Small electronic components sit in an open bay on the tester side of a docking card. They need protection from knocks during handling, and the protecting part must be earthed to the steel frame.

Positions from the card's centre, x across and y along:
- The bay is up to 168 mm wide and runs out to y ±233.
- Ribs on both sides, from x ±84 to ±95.75, offer a flat seat 4.5 mm below the frame's tester face.
- The ribs have M4 threads at x ±89, y ±54.75 and ±200.75.
- Beyond x −95.75, spring pins pass. Nothing may reach them.
- Nothing may stand above the frame's tester face.

No load but a careless hand. 15 to 85 °C. 100 a year.

A flat plate does this job: the seat is flat and the components lie below it. I laser-cut it from 5052 aluminium, which is light, and anodise it. The screw seats stay bare, because the anodic layer insulates and would break the earth path.

- **Width:** 191. The edges stop at x ±95.5, just short of the spring pins' space, and cover the ribs almost fully.
- **Length:** 466, to the ends of the bay at y ±233.
- **Thickness:** 2. With a button head of 2.2 the screws stand 4.2 above the seat, 0.3 below the frame's face. A 2.5 plate would put them 0.2 above it.
- **Holes:** eight of 4.5 for M4, with 0.25 of play all round for the drilled threads.
- **Corners:** radius 5, so that they don't catch gloves.

The model, in build123d:

```python
"""Cover."""

from build123d import *

def four(x, y):
    return [(x, y), (-x, y), (-x, -y), (x, -y)]


CLEAR = {1.6: 1.8, 2: 2.2, 3: 3.4, 4: 4.5}
ROW_PITCH = 36.5
WINDOW_END = 233
COVER = (191, 2 * WINDOW_END)
COVER_T = 2
COVER_R = 5
COVER_SCREWS = [p for row in (1.5, 5.5) for p in four(89, row * ROW_PITCH)]


def make_plate(size, radius, thickness, *holes):
    with BuildPart() as plate:
        with BuildSketch():
            RectangleRounded(*size, radius)
        extrude(amount=thickness)
        for places, d in holes:
            with Locations(places):
                Hole(d / 2)
    return plate.part


result = make_plate(COVER, COVER_R, COVER_T, (COVER_SCREWS, CLEAR[4]))
```
